The only drive of a 90 g toy car is the air that this propeller pushes backward. One per car, 30,000 a year.

It goes on the plain 2 mm shaft of a small 3 V motor. From the motor's rear face, the shaft stands 9 mm out, and a fixed boss round it, 6.1 mm wide, stands 1.6 mm out. The shaft can float 0.2 mm either way. Seen from behind the car, the propeller turns clockwise. About 0.7 mN m is available at 7,000 rpm, and 3.5 mN m at most when starting.

The car's rails lie 53.5 mm below the shaft and need 10 mm of air; above the shaft there is 57 mm. Children of eight and up will touch it, and there is no guard. It is pressed on at home, without glue. If it is to be moulded, our tools open in two halves, without slides.

The rails allow a radius of 43.5 mm, and the propeller uses 42.5, for a large disc and so more thrust from little power. Three blades with a pitch of about 33 mm load the motor to roughly 7,000 rpm, which a running test has to confirm.

It is moulded in PP, which bends before it splinters. Blade edges are 0.9 mm thick and the tips are rounded, because fingers will meet them. Seen along the shaft, the blades don't overlap, so two halves part at their edges. But under each blade the motor-side half also forms the hub's side, where the 1° lean of the rest would catch by up to 0.09 mm. These three patches therefore lean 0.5° the other way, which takes up to 0.14 mm off the hub's wall and leaves 1.16 mm at the rim. Feeding at the spinner's tip fills all three blades alike, which helps balance.

The 18 mm hub is hollow, with walls of 1.3 mm. In its central boss, the bore is 7 mm deep and ends on a shoulder. The shaft stops there and leaves 2 mm to the motor's face, 0.4 mm clear of its boss, more than the float. The bore is 2.1 mm wide, with three ribs that reach in to 1.8 mm. They crush on the shaft and grip it despite small errors in size.

The part in build123d (millimetres):

```python
"""Propeller: z runs along the shaft toward the car's rear, from 0 at the hub's rim, 2 mm behind the motor's rear face."""

import math
from build123d import *

DRAFT = 0.5  # least draft of the mouldings, degrees
UP = (Align.CENTER, Align.CENTER, Align.MIN)
BORE_LEAD = 0.3
BLADES = 3
PROP_D = 85
HUB_D, HUB_L, HUB_WALL, HUB_DRAFT, SPINNER_H = 18, 7, 1.3, 1, 4
RAMP_START, RAMP_END, RAMP_H = -4, 5.5, 3  # behind each blade the hub's side rises over the spinner to a tooth: from y to y, and how far
PATCH_START, PATCH_END, PATCH_CUT = (-5.4, 2), (4.5, 5.5), 0.14  # under each blade the hub's side leans the other way: from y, z to y, z at the blade's edges, and the cut at the rim
PROP_BOSS_D, PROP_CORE_D = 4.2, 1.2  # the boss is cored out beyond the shoulder that the shaft stops on
PROP_BORE, GRIP_RIBS, GRIP_RIB_D, GRIP_D = 2.1, 3, 0.8, 1.8  # ribs in the bore crush on the plain 2 mm shaft
PROP_GAP = 2  # from the motor's rear face to the hub's rim
BLADE_EDGE = 0.9  # land at the leading and trailing edge
TIP_L, TIP_W, TIP_Y = 9, 8.5, -0.2  # the oval that rounds a blade's tip
BLADE_ROWS = [
    (5, -4.7, 2, 4.5, 5.6, 0.6),
    (14.5, -6.6, 2, 4.3, 5.2, 0.6),
    (24, -6.8, 2.1, 3.9, 4.4, 0.5),
    (33.5, -5.4, 2.3, 3.4, 3.7, 0.4),
    (43, -2.6, 2.4, 2.8, 3.1, 0.2),
]
SHAFT_OUT = 9


def lean(height, degrees=DRAFT):
    """How far a drafted face draws back over a height."""
    return height * math.tan(math.radians(degrees))


def hub_body(wall=0):
    """The hub with its spinner, or with a wall the room inside it."""
    r, top = HUB_D / 2 - wall, HUB_L + SPINNER_H - wall
    with BuildPart() as hub:
        with BuildSketch(Plane.XZ):
            with BuildLine():
                Polyline((0, top), (0, 0), (r, 0), (r - lean(HUB_L, HUB_DRAFT), HUB_L))
                EllipticalCenterArc((0, HUB_L), r - lean(HUB_L, HUB_DRAFT), top - HUB_L, start_angle=0, arc_size=90)
            make_face()
        revolve()
    return hub.part


def blade():
    """One blade along x: flat pressure face toward the spinner, cambered face toward the motor."""
    with BuildPart() as one:
        for radius, lead_y, lead_z, trail_y, trail_z, camber in BLADE_ROWS:
            with BuildSketch(Plane.YZ.offset(radius)):
                with BuildLine():
                    e = BLADE_EDGE / 2
                    Polyline((lead_y, lead_z - e), (lead_y, lead_z + e), (trail_y, trail_z + e), (trail_y, trail_z - e))
                    ThreePointArc((trail_y, trail_z - e), ((lead_y + trail_y) / 2, (lead_z + trail_z) / 2 - e - camber), (lead_y, lead_z - e))
                make_face()
        loft()
        with BuildSketch():
            Rectangle(PROP_D - TIP_L, HUB_D)
            with Locations(((PROP_D - TIP_L) / 2, TIP_Y)):
                Ellipse(TIP_L / 2, TIP_W / 2)
        extrude(amount=HUB_L, mode=Mode.INTERSECT)
    return one.part


def hub_ramp():
    """The tooth that the hub's side rises to behind the blade along x."""
    with BuildPart() as ramp:
        with BuildSketch(Plane.YZ):
            Polygon((RAMP_START, HUB_L), (RAMP_START, HUB_L - 1), (RAMP_END + lean(RAMP_H + 1, 5), HUB_L - 1), (RAMP_END, HUB_L + RAMP_H), align=None)
        extrude(amount=HUB_D / 2)
        Cone(HUB_D / 2 - 0.1, HUB_D / 2 - 0.1 - lean(HUB_L + RAMP_H, HUB_DRAFT), HUB_L + RAMP_H, align=UP, mode=Mode.INTERSECT)
    return ramp.part


def hub_patch():
    """What comes off the hub's side under the blade along x, so that it draws toward the motor there."""
    (start, start_z), (end, end_z) = PATCH_START, PATCH_END
    rim = HUB_D / 2 - PATCH_CUT
    with BuildPart() as patch:
        with BuildSketch(Plane.YZ):  # it widens toward the rim, so that the mould's halves meet on a slope
            Polygon((start - lean(start_z, 5), 0), (end + lean(end_z, 5), 0), (end, end_z), (start, start_z), align=None)
        extrude(amount=HUB_D)
        Cone(rim, rim + lean(HUB_L), HUB_L, align=UP, mode=Mode.SUBTRACT)
    return patch.part


with BuildPart() as propeller:
    add(hub_body())
    with PolarLocations(0, BLADES):
        add(hub_patch(), mode=Mode.SUBTRACT)
        add(blade())
        add(hub_ramp())
    add(hub_body(HUB_WALL), mode=Mode.SUBTRACT)
    boss_l = HUB_L + SPINNER_H - HUB_WALL / 2
    Cone(PROP_BOSS_D / 2, PROP_BOSS_D / 2 + lean(boss_l, HUB_DRAFT), boss_l, align=UP)
    with BuildSketch():
        Circle(PROP_BORE / 2)
        with PolarLocations((GRIP_D + GRIP_RIB_D) / 2, GRIP_RIBS):
            Circle(GRIP_RIB_D / 2, mode=Mode.SUBTRACT)
    extrude(amount=SHAFT_OUT - PROP_GAP, mode=Mode.SUBTRACT)
    Cone(PROP_BORE / 2 + BORE_LEAD, GRIP_D / 2 - 0.05, 2 * BORE_LEAD, align=UP, mode=Mode.SUBTRACT)
    Cylinder(PROP_CORE_D / 2, HUB_L + SPINNER_H - HUB_WALL, align=UP, mode=Mode.SUBTRACT)

result = propeller.part
```
